The rear end of a small 12 V motor needs a closed cover that also supports the shaft, with only 2 to 3 N of side load at 5,000 rpm. Counting from the cover's joint face at z = 0, with z pointing out of the motor, the 3 mm shaft ends at z = 5.5 in an oil-filled bush 3 x 6 x 4 mm; the brush housing below is 34 mm outside and 31 mm inside, and its rim must stay at z = -0.8, under a flat gasket with a 32 mm bore. Two M2 bolts at (±13.6, 0), with 4.5 mm sealing washers, clamp the stack from this side; spray and dust reach it, and the yearly need is 50,000.

Bolt heads, bush and seal all need a stiff, tight cover, and at this number a zinc die casting gives it with one machined feature: the bush's seat, bored 6 mm.

The plate is 3.2 mm thick, too thin for a 4 mm bush, so a boss 11 mm across rises another 4.4 mm. The seat ends at z = 5.5, level with the shaft. Beyond it a 4.8 mm pocket, 0.7 mm deep, keeps the shaft's end free, and 1.4 mm of metal closes the boss, so no shaft seal is needed.

Underneath, a land 0.8 mm high and 31.8 mm across rests on the housing and sets the gasket's squeeze. Two arcs of 30.92 mm reach 3 mm down and centre the cap. They cover only the middle 20 mm of the width, which leaves the bolts free. The bolt holes are cored at 2.5 mm, so they need no drilling.

The part in build123d (millimetres):

```python
"""Motor cap."""

from math import radians, tan
from build123d import *

DRAFT = 1
CORE_DRAFT = 2
STOCK = 0.3
GASKET_GAP = 0.8
LAND = 1.1
MOTOR_D = 34
CAN_BORE = 31
TIE_R = 13.6
END_H = 3.2
BOSS_D = 11
BOSS_H = 4.4
TIES = [(TIE_R, 0), (-TIE_R, 0)]
BUSH, END_SEAT, END_POCKET = (3, 6, 4), 5.5, 4.8  # ISO 2795
LOW = (Align.CENTER, Align.CENTER, Align.MIN)
CUT, O, DOWN = Mode.SUBTRACT, [(0, 0)], Rot(180, 0, 0)


def rounds(places, d, z0, z1, draft=0, mode=Mode.ADD):
    """Bosses or holes along z: d across at z0, narrowing toward z1 by the draft."""
    r = [d / 2, d / 2 - abs(z1 - z0) * tan(radians(draft))][:: 1 if z1 > z0 else -1]
    with Locations(*[(x, y, min(z0, z1)) for x, y in places]):
        if draft:
            Cone(*r, abs(z1 - z0), align=LOW, mode=mode)
        else:
            Cylinder(d / 2, abs(z1 - z0), align=LOW, mode=mode)


def oblong(x, length, width):
    """A rectangle whose middle lies at x."""
    with BuildSketch() as outline, Locations((x, 0)):
        Rectangle(length, width)
    return outline.sketch


def hanging(outline, z0, z1, draft):
    """An outline at z0, drawn down to z1 with draft."""
    return Pos(0, 0, z0) * DOWN * extrude(outline, z0 - z1, taper=draft, mode=Mode.PRIVATE)


def can_lips():
    """A land under z = 0, and two arcs that centre a piece in the 31 mm bore and leave the two bolts free."""
    with BuildPart(mode=Mode.PRIVATE) as lips:
        rounds(O, CAN_BORE - 0.08, 0, -3, DRAFT)
        add(hanging(oblong(0, 20, MOTOR_D), 0, -3, CORE_DRAFT), mode=Mode.INTERSECT)
        rounds(O, MOTOR_D - 2 * LAND, -GASKET_GAP, 0)
        rounds(O, CAN_BORE - 3, -3, 0, 3, CUT)
    return lips.part


machined = True

with BuildPart() as cap:
    rounds(O, MOTOR_D, 0, END_H, DRAFT)
    rounds(O, BOSS_D, END_H, END_H + BOSS_H, CORE_DRAFT)
    fillet(cap.edges().filter_by(GeomType.CIRCLE).filter_by_position(Axis.Z, 1, 10), 0.4)
    add(can_lips())
    rounds(O, END_POCKET, END_SEAT, END_SEAT + 0.7, 5, CUT)
    rounds(TIES, 2.5, -GASKET_GAP, END_H, CORE_DRAFT, CUT)
    if machined:
        rounds(O, BUSH[1], 0, END_SEAT, mode=CUT)
    else:
        rounds(O, BUSH[1] - 2 * STOCK, 0, END_SEAT, 3, CUT)

result = cap.part
```
